A thin push rod runs down inside the wooden side wall of a musical box. Bare wood could swell and grip it, so it needs a lasting, smooth path.

From the wall's rim downward:

- The wall has a 3.6 mm hole, which opens into a recess 35 mm down.
- The rod is 2 mm across and slides 4.1 mm. Its lower end has a head 3.3 mm across and 1.2 mm high, whose underside rests on a sprung wire at 45.5 mm.
- This part must stop the head there, against at most 0.42 N.
- The lid shuts to 0.4 mm above the rim, so nothing may stand higher.
- It is fitted from above, together with the rod, after the wall is painted.

Make 3,000 a year.

A plain piece of brass tube does the whole job: it lines the hole, guides the rod, and its lower end is the stop. It is 3.5 mm across with a 0.5 mm wall, so it slips into the 3.6 mm hole with a little glue, and its 2.5 mm bore gives the rod 0.25 mm all round.

The length comes from the head: 45.5 less 1.2 is 44.3 mm, with the top flush with the rim. The last 9.3 mm hang free in the recess. Over the tube's whole length the play lets the rod tilt by only 0.5 / 44.3, about 0.6 degrees.

The tube is sawn to length and tumbled, since a burr in the bore would catch the rod.

The part in CadQuery (millimetres):

```python
"""Plunger guide. Goes in with the plunger, the push rod, after gilding, flush with the rim.

z = 0 is the tube's lower end, which stops the head; its top end lies at the rim.
"""

import cadquery as cq

WALL_H = 67
BOARD_T = 7
FIELD = 2  # height of the base's raised middle, inside the walls
FOOT_H = 20
WALL_Z = FOOT_H + BOARD_T
FLOOR_Z = WALL_Z + FIELD
RIM_Z = WALL_Z + WALL_H
DRUM_Z = 12
BLADE = 0.5
COMB_Z = DRUM_Z + BLADE
HEAD_H = 1.2
GUIDE_D = 3.5
GUIDE_WALL = 0.5
WIRE_D = 1
AXLE_H = 6.5
AXLE_Z = FLOOR_Z + COMB_Z + AXLE_H
PLUNGER_Z = AXLE_Z + WIRE_D / 2
GUIDE_L = RIM_Z - PLUNGER_Z - HEAD_H

result = (
    cq.Workplane("XY")
    .circle(GUIDE_D / 2)
    .circle(GUIDE_D / 2 - GUIDE_WALL)
    .extrude(GUIDE_L)
)
```
